A slewing column needs a driver that ends its turn by pushing a swinging lever against a buffer. The driver sits in the column's 40 mm thick steel turntable, on a radius of 310 mm, and reaches down from it. Measured from the turntable's top face, the lever's upper face is 70 mm down and the buffers' fixed supports, which the driver passes over, end 92 mm down. The lever turns on a 35 mm steel pin and can be pushed from either side, with up to 20 kN when the drive runs on at its peak. It is dry but dusty there, and four are needed a year.

The driver is a cantilever that must work from both sides, so a round bar suits it: it has no orientation and meets the lever on a line at any angle. It is sawn from 35 mm S355 bar, the size already used for the lever's pin, and needs no other machining.

At 88 mm long it fills the turntable's 40 mm and stands 48 mm below it. That overlaps the lever by 18 mm and passes 4 mm above the buffers' supports. The force acts about 39 mm below the turntable. 20 kN x 39 mm over a section modulus of 4,209 mm³ gives 185 MPa, a little over half the yield strength. The bar goes through the turntable and is welded in, so the plate's full thickness backs it.

The part in build123d (millimetres):

```python
"""Striker."""

from build123d import *

STRIKER_D = 35
STRIKER_L = 88
LOW = (Align.CENTER, Align.CENTER, Align.MIN)
UP = (0, 0, 1)
DOWN = (0, 0, -1)


def at(point, way=UP):
    """The place whose z axis looks along way."""
    return Location(Plane(origin=point, z_dir=way))


def boss(d, length, points=((0, 0, 0),), way=UP, mode=Mode.ADD):
    """A cylinder from each point along way."""
    with Locations(*[at(point, way) for point in points]):
        Cylinder(d / 2, length, align=LOW, mode=mode)


with BuildPart() as striker:
    boss(STRIKER_D, STRIKER_L, way=DOWN)

result = striker.part
```
